In the mouth of an air cylinder's aluminium piston, a cushion seal 21 mm across must float a little along the axis but never fall out. Its front land runs from 18 to 21 mm in diameter. The part to design holds it in. The piston offers a recess 24 mm across and 3 mm deep, with a ledge behind it that narrows to 22 mm.

A 14 mm spigot passes through the middle on every stroke, with air flowing round it. At the end of each stroke a rubber bumper, 15 mm inside and 24.5 mm outside, meets the piston here and can press with the cylinder's full 986 N. Nothing may stand out of the recess. The quantity is 2,000 a year.

A plain ring does the whole job. I turn it from free-cutting brass bar and knurl its outside to 24.08 mm, 0.08 mm over the recess, so that the crests bite when it is pressed in. That needs no thread or snap-ring groove in a wall that has little depth.

The bore is 18 mm. It covers the seal's whole front land and leaves 2 mm all round the spigot for air. At 3 mm long the ring ends flush with the piston face and gives the bumper a smooth metal land.

The stop load pushes it further in, never out. The ledge carries it between 22 mm and the chamfer at 23.6 mm, about 57 mm², so 986 N makes 17 MPa, which both metals take easily. A small chamfer on the inner end starts it straight.

CAD program (FreeCAD, mm):

```python
"""Seal retainer."""

import FreeCAD as App
import Part
from FreeCAD import Vector

PRESS = 0.08  # interference of the knurled brass rings
HEAD_L = 32
CUSHION_GROOVE = (23.2, 29)
RETAINER_D, RETAINER_BORE, RETAINER_T = 24, 18, HEAD_L - CUSHION_GROOVE[1]  # knurled ring that keeps the cushion seal in
EDGE = 0.5  # lead-in chamfers


def turned(*corners):
    """A round piece from its half section, as (diameter, z)."""
    points = [Vector(d / 2, 0, z) for d, z in corners]
    section = Part.Face(Part.makePolygon(points + points[:1]))
    return section.revolve(Vector(0, 0, 0), Vector(0, 0, 1), 360)


outside = RETAINER_D + PRESS
bore = RETAINER_BORE
length = RETAINER_T

result = turned((bore, 0), (outside - EDGE, 0), (outside, EDGE), (outside, length), (bore, length))
Part.show(result)
```
